This is one of two lower bars in a parallelogram that keeps a magnet head upright as a medical arm lifts it ±40°. From its rear pivot, the front pivot is 315 mm away. At each pivot it holds the end of an 11.99 mm pin with an M5 thread, and bears on the inner ring of a 12 × 28 mm bearing, 17 mm across, without touching the outer ring. The pin stands 4 mm out of that bearing. Bars above come down to 21 mm over the pivot line, from 20 mm out, at the lowest lift, and to 18 mm over it, 50 mm out, at the highest. A 5 mm cable must be held to its outer side about 100 mm out. Allow 400 N of compression, as if it worked alone. Hands touch it, and two are made a year.

Compression hardly matters: 400 N on the smallest section between the pivots, 8 × 23 mm, is about 2 MPa. The ends set the thickness. Each pin enters a 12 mm seat that goes 3 mm into the bar, and an M5 countersunk head takes 2.85 mm from the other side; 8 mm leaves about 2 mm between them.

Around each seat a boss, 17 mm across and 1 mm high, presses on the bearing's inner ring and keeps the bar off the outer one. The far side stays flush.

The bar is 39 mm deep at the rear pivot, where its top edge stays 18 mm above the pivot, and 30 mm along the middle. A tapped M3 hole, 100 mm out, takes the cable's clip. There is also a row of thirteen 5.5 mm holes and one more near the rear pivot, their mouths chamfered 0.3 mm for the hand.

I mill it from 6061, outline and both seats in one setting so that the pivot distance is true, and anodise it. Milling leaves the outline's edges sharp, and hands touch them, so they have a 0.5 mm chamfer all round, on both faces.

The bar also leaves a finger trap. With the arm level, its middle lies 30 mm below the bars above; at either end of the lift that gap closes to 12 mm, and near the rear pivot, at the lowest lift, to 3 mm. A finger needs 25 mm. Trimming the bar can't cure this, as the bars above come within 18 mm of the pivot line itself. So I ask the designer of the arm's covers for a firm bellows round all four bars and their ends, from the rear pivots to the front ones, to keep fingers out. Inside, it needs 80 mm of width, for the bars and the cable, and 130 mm of height. Its top must stay within 20 mm of the bars above, to pass under the elbow at the highest lift. With upright folds it shears as the bars do: measured level, its pivots are 315 mm apart with the arm level and 241 mm at either end of the lift. At the rear it must be wider and higher, to take in the 80 mm round end of the bar above and the lift drive's coupling, which sits on that bar's outer side, and end on that drive's bracket. At the front it must leave free the button that releases the arm's brakes, whose rim begins 14 mm past the pivots. This bar has no sharp outer edge to chafe it. Until the bellows is fitted, the trap is open and the arm must not be used.

The model, in CadQuery:

```python
"""Far lower bar."""

import cadquery as cq

BAR_LENGTH = 315
BAR = 8
BOSS = 1
BOSS_D = 17
PIN_D = 12
PIN_SEATS = {1: 4, -1: 4.2}  # a pin bottoms in the far bar only, so that the near bar's screw clamps both inner rings and their spacer
BAR_CLIP = 100
LOWER_BAR = [(-19, 18, 18), (25, 18, 40), (65, 9, 60), (BAR_LENGTH - 60, 9, 60), (BAR_LENGTH - 20, 16, 40), (BAR_LENGTH + 16, 16, 15), (BAR_LENGTH + 16, -14, 14), (BAR_LENGTH - 55, -21, 100),
             (-19, -21, 19.5)]
ROW_HOLES, ROW_D, ROW_START, ROW_PITCH, ROW_Y = 13, 5.5, 90, 12.5, -9
ROW = [(ROW_START + k * ROW_PITCH, ROW_Y) for k in range(ROW_HOLES)]
ROOT_HOLE = (22, 0)
METRIC = {2: (.4, 2.4, 4.4), 2.5: (.45, 2.9, 5), 3: (.5, 3.4, 6), 4: (.7, 4.5, 8), 5: (.8, 5.5, 10), 6: (1, 6.6, 11), 8: (1.25, 9, 15), 10: (1.5, 11, 18), 12: (1.75, 13.5, 20)}
EDGE_BREAK = .3  # at the mouths of holes that a hand meets
OUTLINE_BREAK = .5  # all round the bar, on both faces, as hands touch it
CLIP_TAB = 7.5


def outline(points):
    """A face through the points. A third number rounds that corner."""
    corners = [p[:2] for p in points]
    sketch = cq.Sketch().polygon(corners + corners[:1])
    for p in points:
        if len(p) > 2 and p[2]:
            sketch = sketch.vertices(cq.selectors.NearestToPointSelector((p[0], p[1], 0))).fillet(p[2]).reset()
    return sketch


BAR_ENDS = [(0, 0), (BAR_LENGTH, 0)]

side = 1

part = cq.Workplane("XY").placeSketch(outline(LOWER_BAR)).extrude(BAR)
part = part.faces("|Z").edges().chamfer(OUTLINE_BREAK)

# the row and the root hole, broken on both faces
part = part.faces(">Z").workplane(origin=(0, 0, 0)).pushPoints(ROW + [ROOT_HOLE]).hole(ROW_D)
part = (
    part.edges("%CIRCLE")
    .filter(lambda e: abs(e.radius() - ROW_D / 2) < .01)
    .chamfer(EDGE_BREAK)
)
part = part.faces(">Z").workplane(origin=(0, 0, 0)).pushPoints([(BAR_CLIP, ROW_Y + CLIP_TAB)]).hole(3)

# bosses with the pin seats
part = part.union(cq.Workplane("XY").pushPoints(BAR_ENDS).circle(BOSS_D / 2).extrude(-BOSS))
part = part.cut(
    cq.Workplane("XY", origin=(0, 0, -BOSS)).pushPoints(BAR_ENDS).circle(PIN_D / 2).extrude(PIN_SEATS[side])
)
part = part.faces("<Z").edges(cq.selectors.RadiusNthSelector(0)).chamfer(.3)

# sunk M5 screws into the pins
part = part.faces(">Z").workplane(origin=(0, 0, 0)).pushPoints(BAR_ENDS).cskHole(METRIC[5][1], 2 * 1.12 * 5, 90)

result = part
```
